In a hardness tester's dial, a vertical rod turns the lift of a measuring lever into rotation of a pinion: it rises 3 mm in normal use and 6.5 mm at overload, and has room for 8.5 mm up and 0.5 mm down. Heights are from the dial's centre: two 5 mm bores guide it from -29 to -14 and from 10 to 21 mm; the pinion (module 0.3, 10 leaves, 20°, shifted +0.4) has its axis at 15.26 mm, 3.24 mm to the left; a connecting rod with 4 mm of M2 thread joins at 31 mm; and a return spring, 5.7 mm inside and 19 mm long as fitted, pushes down from 10 mm. A 2.04 mm slot behind the lower bore, with end centres at -26 and -17 mm, is there to stop travel and rotation; the spring gives 0.5 to 1 N, oil mist may get in, and we build 1,000 a year.

Friction here would falsify the reading, so the rod is stainless, which does not rust in its bores, and is ground to 4.96 mm for 0.04 mm of play. It is 60 mm long. At full lift its foot still has 6.5 mm in the lower bore.

The rack is cut into a flat on the left. Its pitch line lies 1.62 mm from the pinion's axis: 1.5 mm of pitch radius plus 0.12 mm of shift. Over the whole travel the mesh wanders from 15.8 down to 6.8 mm on the rod; fifteen gaps, from 4.9 to 18.1 mm, leave about two pitches spare at each end.

A groove 3.2 mm in diameter takes a clip at -9 mm, on which the spring sits. A 2 mm pin, pressed into a cross hole at -25.5 mm, runs in the slot, keeps the teeth square to the pinion and takes the end stops, so the teeth never do. The M2 thread is 6 mm deep, 2 mm more than the connecting rod needs.

The model, in OpenSCAD:

```openscad
// Dial plunger. The rack; the connecting rod screws into its top.

$fn = 96;

PITCH = 0.4;  // ISO 261, coarse
RUN = 0.04;
PRESS = 0.02;
CLIP_PLAY = 0.05;
BREAK = 0.5;
DIAL_MODULE = 0.3;
LEAVES = 10;
WHEEL_TEETH = 94;
LEAF_SHIFT = 0.4;
LINK_D = 2;
LINK_THREAD = 4;
RACK_WHEEL_ANGLE = 102;
PLUNGER_D = 5;
PLUNGER_TOP = 31;
PLUNGER_L = 60;
PLUNGER_GAPS = [-11:3];
PLUNGER_FLAT = [3.5, 19.5];
PLUNGER_PIN = 2;
PLUNGER_PIN_Y = -25.5;
PLUNGER_CLIP = [3.2, 7, 0.6];
PLUNGER_SEAT_Y = -9;
PRESSURE_ANGLE = 20;
eps = 0.01;

RACK_WHEEL_AT = DIAL_MODULE * (WHEEL_TEETH + LEAVES) / 2 * [cos(RACK_WHEEL_ANGLE), sin(RACK_WHEEL_ANGLE)];
PLUNGER_LINE = RACK_WHEEL_AT[0] + DIAL_MODULE * (LEAVES / 2 + LEAF_SHIFT);


// A turned rod from z = 0 upward, with its outer corners chamfered.
module turned_rod(d, length, edge = BREAK) {
    rotate_extrude()
        polygon([
            [0, 0], [d / 2 - edge, 0], [d / 2, edge],
            [d / 2, length - edge], [d / 2 - edge, length], [0, length]
        ]);
}

module clip_groove() {
    root = PLUNGER_CLIP[0] / 2;
    rim = PLUNGER_CLIP[1] / 2;
    low = PLUNGER_SEAT_Y - PLUNGER_CLIP[2];
    high = PLUNGER_SEAT_Y + CLIP_PLAY;
    rotate_extrude()
        polygon([[root, low], [rim, low], [rim, high], [root, high]]);
}

// A blind tapped hole, down from z = 0; the core hole goes three pitches further.
module tap(d, depth, pitch) {
    translate([0, 0, -depth])
        cylinder(d = d, h = depth + eps);
    translate([0, 0, -depth - 3 * pitch])
        cylinder(d = d - pitch, h = depth + 3 * pitch + eps);
}

// The tooth gaps of a rack that faces -x, with its pitch line at x = line.
module rack_gaps(m, line, gaps) {
    slope = tan(PRESSURE_ANGLE);
    root = m * (PI / 4 - 1.25 * slope);
    tip = m * (PI / 4 + slope);
    for (k = gaps)
        translate([line, k * PI * m])
            polygon([
                [-m - eps, -tip], [-m, -tip], [1.25 * m, -root],
                [1.25 * m, root], [-m, tip], [-m - eps, tip]
            ]);
}


difference() {
    translate([0, 0, PLUNGER_TOP - PLUNGER_L])
        turned_rod(PLUNGER_D - RUN, PLUNGER_L);

    clip_groove();

    // flat and rack
    translate([-PLUNGER_D, -PLUNGER_D / 2, PLUNGER_FLAT[0]])
        cube([PLUNGER_D + PLUNGER_LINE - DIAL_MODULE, PLUNGER_D, PLUNGER_FLAT[1] - PLUNGER_FLAT[0]]);
    translate([0, 0, RACK_WHEEL_AT[1]])
        rotate([90, 0, 0])
            linear_extrude(height = 2 * PLUNGER_D, center = true)
                rack_gaps(DIAL_MODULE, PLUNGER_LINE, PLUNGER_GAPS);

    // cross pin
    translate([0, 0, PLUNGER_PIN_Y])
        rotate([90, 0, 0])
            cylinder(d = PLUNGER_PIN - PRESS, h = 2 * PLUNGER_D, center = true);

    // connecting rod thread
    translate([0, 0, PLUNGER_TOP])
        tap(LINK_D, LINK_THREAD + 2, PITCH);
}
```
